This core carries the output winding of a 60 kVA, 50 Hz alternator with four poles.

Seen from the shaft line:

- The rotor inside it is 247.6 mm across and 210 mm long, and wants an air gap of 1.2 mm.
- The winding needs 48 slots. Each takes 70 wires of 1.4 mm, a few thin ones, a 0.3 mm liner and a wedge of 8 x 2 mm.
- Outside is a steel barrel bored to 380 mm, which must grip the core.
- Two radial 12 mm pins come through the barrel, 22.5° to either side of the top. They reach in to a radius of 182.5 mm and hold the core against the torque of a short circuit.

Flux per pole is about 0.02 Wb, from 230 / (4.44 x 50 x 56 turns x 0.92). A fan draws cooling air along the machine, and some of it should pass behind the core. Build rate: 300 a year.

Alternating flux would heat solid iron, so the core is a stack of 0.5 mm sheets of M400-50A. That makes 420 sheets a core and 126,000 a year, enough to pay for a stamping tool. The stack is welded along its back, ground to 380.06 mm for the press fit and varnished.

The bore is 250 mm. The slots widen outwards so that the teeth stay about 7.7 mm wide and carry even flux. The 70 wires fill 108 of some 268 mm², which leaves room for insulation. Each slot opens through a 3 mm mouth: the wires pass, the wedge does not.

Eight shallow recesses, 104 mm wide and 7 mm deep, let air pass under the barrel. Behind the slots 31 mm of iron remains there, with 0.01 / (0.031 x 0.21) = 1.5 T.

Two grooves, 12.2 mm wide and 8 mm deep, take the pins. They lie in the lands between recesses.

The part in CadQuery (millimetres):

```python
"""Stator core."""

import cadquery as cq

AXIS_Z = 650  # height of the shaft line over the origin; X runs along the shaft, Z points up
STATOR_D = 380
CORE_X = (305, 515)
STATOR_BORE = 250
STATOR_SLOTS = 48
STATOR_SLOT = [(126.5, 4.4), (152, 6.1)]
STATOR_PIN = (12, 16)
PIN_ANGLES = (67.5, 112.5)
PIN_GROOVE = 8
PRESS = 0.06

length = CORE_X[1] - CORE_X[0]


def end_plane():
    """Workplane on the core's low end, centred on the shaft axis."""
    return cq.Workplane("YZ", origin=(CORE_X[0], 0, AXIS_Z))


def slot_line():
    """Corners of a stator slot, anticlockwise; the teeth between the slots are parallel."""
    return [(r, -w) for r, w in STATOR_SLOT] + STATOR_SLOT[::-1]


# air ducts under the barrel
ducts = (
    end_plane()
    .polarArray(180, 0, 360, 8)
    .rect(40, 104)
    .extrude(length)
    .cut(end_plane().circle((STATOR_D - 14) / 2).extrude(length))
)

pin_grooves = (
    end_plane()
    .polarArray(STATOR_D / 2, PIN_ANGLES[0], PIN_ANGLES[1] - PIN_ANGLES[0], 2)
    .rect(2 * PIN_GROOVE, STATOR_PIN[0] + 0.2)
    .extrude(length)
    .edges("|X")
    .fillet(1)
)

slot = cq.Wire.makePolygon([cq.Vector(r, w, 0) for r, w in slot_line()], close=True)
slot = slot.fillet2D(1.5, [v for v in slot.Vertices() if v.X > STATOR_SLOT[1][0] - 1])

result = (
    end_plane()
    .circle((STATOR_D + PRESS) / 2)
    .circle(STATOR_BORE / 2)
    .extrude(length)
    .cut(ducts)
    .cut(pin_grooves)
    .polarArray(0, 0, 360, STATOR_SLOTS)
    .eachpoint(lambda loc: slot.moved(loc), True)
    .cutBlind(length)
    .polarArray(STATOR_BORE / 2 + 1, 0, 360, STATOR_SLOTS)
    .rect(4, 3)
    .cutBlind(length)
)
```
